- Carries a 3.5 kg burner head from a robot's tool flange.
- Datum: flange axis on the flange face; x toward the burner, at (166, 0).
- Flange: four M6 on a 50 mm circle at 45 degrees; 6 mm dowel at (25, 0); a separate 24 mm centring plug.
- Burner: 68 mm shield; three M4 on an 88 mm circle, the first at 0 degrees. Smoke pipe, 20 mm, at (110, 0).
- Hose spigot, 18 mm, at (62, −20); conduit fitting, M16 × 1.5, at (62, 22).
- Below: tar cup, M3 at (78.7, 7.5) and (93.3, −27.5); circuit board, M3 at (224, ±26.5); shaker, M6, 58 mm from the burner axis at −110 degrees.
- Covers: eight 2.9 mm screws, 76 mm from the burner axis at ±45, ±62, ±112 and ±132 degrees. Inside walls: R38 round the flange, R80 round the burner.
- Cooling air must rise past it.
- 200 a year.

Everything in the head mounts to one level, so a flat plate is enough. It is laser cut from 8 mm 6061-T6. The press seats are then reamed and the threads cut on the mill, because they must be truer than a laser edge. The eight 3.2 mm cover holes and the M3 pilots are drilled there too, as a laser cuts no clean hole under half the plate's thickness.

The outline follows the covers' inside with 0.4 mm to spare. Two flats cut it to 149 mm across the burner, which opens gaps of up to 5.5 mm at the sides for cooling air. Two 14 mm holes pass through as well. The burner window is 74 mm, leaving 3 mm round the hot shield.

The weakest section crosses the hose and conduit holes, where 41 mm of width is left. With the whole head taken at the burner's axis, the stress is 6 × 34.3 × 104 / (41 × 8²) = about 8 MPa. The 8 mm thickness also gives the M16 × 1.5 thread five turns.

The part in CadQuery (millimetres):

```python
"""Head bracket. Carries the whole head, from the tool flange."""

import math
import cadquery as cq

CLEAR = {2: 2.5, 2.5: 2.9, 3: 3.4, 4: 4.5, 5: 5.5, 6: 6.6, 8: 9}
TOOL_CIRCLE = 50
SMALL_GLAND = 16
BURNER_X, HEAD_D, TAIL_D, SKIN = 166, 166, 82, 3
BRACKET = 8
PIPE_D = 20
BURNER_HOLE = 74
PIPE_AT, BARB_AT, FERRULE_AT, BARB_SEAT = (BURNER_X - 56, 0), (62, -20), (62, 22), 18
SHAKER_THREAD = 6
SHAKER_ANGLE = -110
BOSS_R = 76
AUX_HOLES = 53


def keyhole(less, thick):
    """The plan of the head: a round tail on the flange, joined to the round body."""
    width = TAIL_D - 2 * less
    body = cq.Workplane("XY").pushPoints([(BURNER_X, 0)]).circle(HEAD_D / 2 - less).extrude(-thick)
    return (
        cq.Workplane("XY")
        .pushPoints([(BURNER_X / 2, 0)])
        .slot2D(BURNER_X + width, width)
        .extrude(-thick)
        .union(body)
        .edges("|Z")
        .filter(lambda e: 1 < e.Center().x < BURNER_X - 1)
        .fillet(8 + less)
    )


def ring_of(d, count, first=0.0, at=(0, 0)):
    return polar(d / 2, [first + k * 360 / count for k in range(count)], at)


def polar(r, angles, at=(0, 0)):
    return tuple((at[0] + r * math.cos(math.radians(a)), at[1] + r * math.sin(math.radians(a))) for a in angles)


BURNER = (BURNER_X, 0)
BRACKET_INSET = SKIN + 0.4
BRACKET_W = 149
BOSS_ANGLES = (62, 132, -132, -62)
LUG_ANGLES = (45, 112, -112, -45)
TAR_MIDDLE = tuple((a + b) / 2 for a, b in zip(PIPE_AT, BARB_AT))
TAR_LUG_AT = 19
TAR_TURN = math.degrees(math.atan2(PIPE_AT[1] - BARB_AT[1], PIPE_AT[0] - BARB_AT[0]))
TAR_LUGS = polar(TAR_LUG_AT, (TAR_TURN + 90, TAR_TURN - 90), TAR_MIDDLE)
AUX_AT, PILOT_SEAT = (BURNER_X + 58, 0), 24
BURNER_SCREWS = ring_of(88, 3, 0, BURNER)

# places and diameter
BRACKET_WINDOWS = [
    ((BURNER,), BURNER_HOLE),
    ((PIPE_AT,), PIPE_D + 0.6),
    (polar(58, (86, -86), BURNER), 14),
]
BRACKET_SEATS = [
    (((0, 0),), PILOT_SEAT),
    ((BARB_AT,), BARB_SEAT),
    (((TOOL_CIRCLE / 2, 0),), 6),
]
BRACKET_HOLES = [
    (ring_of(TOOL_CIRCLE, 4, 45), CLEAR[6]),
    (polar(BOSS_R, BOSS_ANGLES + LUG_ANGLES, BURNER), 3.2),
    (BURNER_SCREWS, CLEAR[4]),
    (TAR_LUGS + polar(AUX_HOLES / 2, (90, -90), AUX_AT), 3),
    ((FERRULE_AT,), SMALL_GLAND),
    (polar(58, [SHAKER_ANGLE], BURNER), SHAKER_THREAD),
]

# Cooling air passes its two flats.
result = keyhole(BRACKET_INSET, BRACKET).intersect(
    cq.Workplane("XY").box(4 * HEAD_D, BRACKET_W, 4 * BRACKET)
)

for spots, d in BRACKET_WINDOWS + BRACKET_SEATS + BRACKET_HOLES:
    result = result.pushPoints(spots).hole(d)
```
